This piece mounts a 3 kW servo motor on its machine and holds the output bearing; 6,000 are needed a year. Taking the mounting face as zero and rearward as positive, it meets a 180 mm square seat with a 152 mm H7 recess, 8 mm deep, and four M12 screws on a 200 mm circle. Behind, at 14 mm, it closes and centres a housing with a 163 mm bore, and takes four M6 screws at (-47.5, 83), (-83, -47.5), (47.5, -83) and (83, 47.5) mm. An O-ring of 2 mm cord, in a counterbore 168.4 mm wide and 1.55 mm deep at the housing's mouth, seals this joint against the flange's rear face. A steel bearing sleeve, 88.1 mm outside, lies from 8 to 27.7 mm, and a 58 mm shaft seal from -1 to 6 mm. A bearing keeper is screwed on behind with four M5 on a 112 mm circle. The bearing brings 2360 N radially and up to 920 N axially, and the flange reacts 47.5 N m. Splashed water must stay out.

The flange has to be stiff and sound right out to its M12 holes, so I make it 14 mm thick and solid. Pressure die casting tends to trap gas in metal that thick. I use gravity-cast A356, with risers on the hub and corners.

The pilot is 152 mm and 7 mm high, 1 mm short of the recess floor. Six pockets, 6 mm deep, lighten its face between 8 mm ribs. Behind them, eight 3 mm ribs join the hub to the rim, and the web between front and rear pockets is 4 mm.

The hub is bored 88 mm for the sleeve and 58 mm for the seal, with a 54 mm step between them. A 162.98 mm spigot, 4.5 mm long, centres the housing with 0.02 mm nominal play. The M6 threads are 10 mm deep and blind; with the drill point they leave about 1 mm of the flange, so the mounting face stays closed.

The part in build123d (millimetres):

```python
"""Front shield."""

import math
from build123d import *

PITCH = {3: 0.5, 4: 0.7, 5: 0.8, 6: 1.0}  # ISO metric coarse
MOUTH = 0.3  # chamfer of a tapped hole
LEAD = 0.5  # lead-in of spigots and seats
GRAVITY_STOCK = 1.2
SHIELD_PLAY = 0.02  # the shields' spigots centre the rotor: h6 in JS7 seats, 0 to 0.065 of play as turned
FRAME, CORNER_D, FLANGE_T = 180, 228, 14
BOLT_PCD, BOLT_D, BOLT_CHAMFER = 200, 13.5, 1
PILOT_D, PILOT_H = 152, 7
POCKETS, POCKET_R, POCKET_DEPTH, POCKET_RIB, POCKET_BLEND = 6, (39.5, 67.5), 6, 8, 1
SHIELD_WALL, INNER_RIBS, INNER_RIB = 4, 8, 3
SPIGOT_H = 4.5
FLAT_W = 111
RAIL_H = 16
FRONT_BORE = 163
TIE_AT = (FLAT_W / 2 - RAIL_H / 2, 83)
TIES = [(-TIE_AT[0], TIE_AT[1]), (-TIE_AT[1], -TIE_AT[0]), (TIE_AT[0], -TIE_AT[1]), (TIE_AT[1], TIE_AT[0])]
TIE_TAP = 10
FRONT_BEARING, FRONT_BEARING_Z = (40, 80, 18), 10  # 6208, fixed
LINER_WALL = 4
LINER_LIP = 2
NIP = 0.3  # the fixed bearing stands this far out of its seat (0.18 at its least width), so the keeper bends and clamps it with 1.2 to 2.1 kN
FRONT_LINER = (FRONT_BEARING[1], 72, FRONT_BEARING[2] - NIP)  # seat, bore of the lip, depth
KEEPER_Z = FRONT_BEARING_Z + FRONT_BEARING[2]
BOSS_Z = KEEPER_Z - NIP
KEEPER_OD = 128
KEEPER_PCD = 112
KEEPER_TAP = 10.5
SEAL_OD, SEAL_W, SEAL_Z, SEAL_STOP_D = 58, 7, -1, 54
DIAGONALS = (45, 135, 225, 315)


def polar(radius, angle):
    return radius * math.cos(math.radians(angle)), radius * math.sin(math.radians(angle))


def outline(corners, plane=Plane.XY):
    """A closed sketch through corners (u, v) or (u, v, radius)."""
    with BuildSketch() as sketch:
        with BuildLine():
            Polyline(*[c[:2] for c in corners], close=True)
        make_face()
        for corner in corners:
            if len(corner) == 3:
                fillet(sketch.vertices().sort_by_distance((*corner[:2], 0))[0], corner[2])
    face = sketch.sketch.face()
    return plane * Sketch([face if face.normal_at().Z > 0 else -face])


def section(corners):
    """Half of a round shape, by corners (r, z), to revolve about z."""
    return outline(corners, Plane.XZ)


def drilled_depth(d, depth):
    """Full-diameter depth of the core hole under a blind thread."""
    return round(depth + 1.5 * PITCH[d] + 0.05, 2)


def tapped_hole(d, depth, point=140):
    """A blind thread down from z = 0, with its chamfer and core hole."""
    core, bottom = (d - PITCH[d]) / 2, drilled_depth(d, depth)
    tip = bottom + core / math.tan(math.radians(point / 2))
    with BuildPart() as hole:
        revolve(section([(0, 0), (d / 2 + MOUTH, 0), (d / 2, -MOUTH), (d / 2, -depth), (core, -depth), (core, -bottom), (0, -tip)]), Axis.Z)
    return hole.part


def pocket(sketch, depth, draft, root):
    """The room of cast pockets: the sketch drawn in with draft, with a radius round the floor."""
    with BuildPart() as room:
        extrude(sketch, amount=depth, taper=draft)
        floors = room.faces().filter_by(GeomType.PLANE).filter_by(Axis.Z).group_by(Axis.Z)[-1 if depth > 0 else 0]
        fillet(floors.edges(), root)
    return room.part


def ribbed_ring(radii, ribs, rib, corner, z, bosses=()):
    """The fields of a ring between radial ribs, and round bosses (radius, angle, width, length outward; inward if negative)."""
    with BuildSketch(Plane.XY.offset(z)) as fields:
        Circle(radii[1])
        Circle(radii[0], mode=Mode.SUBTRACT)
        with PolarLocations(radii[1], ribs):
            Rectangle(2 * radii[1], rib, mode=Mode.SUBTRACT)
        for radius, angle, width, length in bosses:
            with Locations(polar(radius + length / 2, angle)):
                SlotCenterToCenter(abs(length), width, rotation=angle, mode=Mode.SUBTRACT)
        fillet(sharp_corners(fields.sketch_local), corner)
    return fields.sketch


def sharp_corners(sketch):
    """The vertices in which two edges meet at an angle."""
    ends = [(edge @ end, edge % end) for edge in sketch.edges() for end in (0, 1)]
    ways = [(vertex, [way for at, way in ends if (at - here).length < 1e-5]) for vertex in sketch.vertices() for here in [Vector(vertex)]]
    return [vertex for vertex, pair in ways if abs(pair[0].dot(pair[1])) < 0.999]


FRONT_SEAT_R = FRONT_LINER[0] / 2 + LINER_WALL
FRONT_SEAT_Z = FRONT_BEARING_Z - LINER_LIP
FRONT_FLOOR = POCKET_DEPTH - PILOT_H + SHIELD_WALL
FRONT_SPIGOT_R = (FRONT_BORE - SHIELD_PLAY) / 2
FRONT_RIM = FLANGE_T + SPIGOT_H
PILOT_CUT = [(PILOT_D / 2 - LEAD, -PILOT_H), (PILOT_D / 2, LEAD - PILOT_H), (PILOT_D / 2, 0), (CORNER_D / 2 + 1, 0)]
SEAL_CUT = [(SEAL_OD / 2 + 0.4, -PILOT_H), (SEAL_OD / 2, 1.1 - PILOT_H), (SEAL_OD / 2, SEAL_Z + SEAL_W), (SEAL_STOP_D / 2, SEAL_Z + SEAL_W), (SEAL_STOP_D / 2, FRONT_BEARING_Z)]
FRONT_SPIGOT_CUT = [(FRONT_SPIGOT_R - LEAD, FRONT_RIM), (FRONT_SPIGOT_R, FRONT_RIM - LEAD), (FRONT_SPIGOT_R, FLANGE_T), (CORNER_D / 2 + 1, FLANGE_T)]
FRONT_SEAT_CUT = [(FRONT_SEAT_R + LEAD, BOSS_Z), (FRONT_SEAT_R, BOSS_Z - LEAD), (FRONT_SEAT_R, FRONT_SEAT_Z), (SEAL_STOP_D / 2 - 1, FRONT_SEAT_Z)]
HUB_CORED_Z = 24  # above its core the hub is cast solid, as the foot of the feeder, and is bored out


def front_shield_casting():
    stock = GRAVITY_STOCK
    seal, stop, pilot, spigot = SEAL_OD / 2 - stock, SEAL_STOP_D / 2 - stock, PILOT_D / 2 + stock, FRONT_SPIGOT_R + stock
    top, ledge = BOSS_Z + stock, SEAL_Z + SEAL_W - stock
    with BuildPart() as casting:
        with BuildSketch(Plane.XY.offset(-stock)):
            Rectangle(FRAME, FRAME)
            Circle(CORNER_D / 2, mode=Mode.INTERSECT)
        extrude(amount=FLANGE_T + 2 * stock, taper=1.3)
        Cylinder(PILOT_D / 2, 2 * FRAME, mode=Mode.SUBTRACT)
        revolve(section([
            (seal + 0.2, -PILOT_H), (pilot - 0.2, -PILOT_H), (pilot + 0.1, -stock, 1.6), (spigot + 3, -stock), (spigot + 3, FLANGE_T + stock),
            (spigot + 0.1, FLANGE_T + stock, 1.6), (spigot - 0.1, FRONT_RIM),
            (FRONT_SPIGOT_R - 4.5, FRONT_RIM), (KEEPER_OD / 2 - 1, top), (0, top), (0, HUB_CORED_Z), (stop - 1, HUB_CORED_Z, 4), (stop, ledge), (seal - 0.4, ledge)]), Axis.Z)
        add(pocket(ribbed_ring(POCKET_R, POCKETS, POCKET_RIB, 2.5, -PILOT_H), POCKET_DEPTH, 5, 1.5), mode=Mode.SUBTRACT)
        mouths = casting.faces().sort_by(Axis.Z)[0].inner_wires()
        fillet([edge for mouth in mouths if len(mouth.edges()) > 1 for edge in mouth.edges()], POCKET_BLEND)
        inside = ribbed_ring((FRONT_SEAT_R + 4, FRONT_SPIGOT_R - 3), INNER_RIBS, INNER_RIB, 2.6, top, [(KEEPER_PCD / 2, a, 11, -12) for a in DIAGONALS])
        add(pocket(inside, FRONT_FLOOR - top, 2, 1.2), mode=Mode.SUBTRACT)
    return casting.part


with BuildPart() as shield:
    add(front_shield_casting())
    revolve(section([*PILOT_CUT, (PILOT_CUT[-1][0], -PILOT_H)]), Axis.Z, mode=Mode.SUBTRACT)
    revolve(section([*SEAL_CUT, (0, FRONT_BEARING_Z), (0, -PILOT_H)]), Axis.Z, mode=Mode.SUBTRACT)
    revolve(section([*FRONT_SPIGOT_CUT, (FRONT_SPIGOT_CUT[-1][0], FRONT_RIM)]), Axis.Z, mode=Mode.SUBTRACT)
    revolve(section([*FRONT_SEAT_CUT, (0, FRONT_SEAT_Z), (0, BOSS_Z)]), Axis.Z, mode=Mode.SUBTRACT)
    split(bisect_by=Plane.XY.offset(BOSS_Z), keep=Keep.BOTTOM)
    with Locations(Plane.XY.rotated((180, 0, 0))), PolarLocations(BOLT_PCD / 2, 4, 45):
        CounterSinkHole(BOLT_D / 2, BOLT_D / 2 + BOLT_CHAMFER, FRAME, 90)
    with Locations(*[(x, y, FLANGE_T) for x, y in TIES]):
        add(tapped_hole(6, TIE_TAP, 118), mode=Mode.SUBTRACT)
    with Locations((0, 0, BOSS_Z)), PolarLocations(KEEPER_PCD / 2, 4, 45):
        add(tapped_hole(5, KEEPER_TAP, 118), mode=Mode.SUBTRACT)

result = shield.part
```
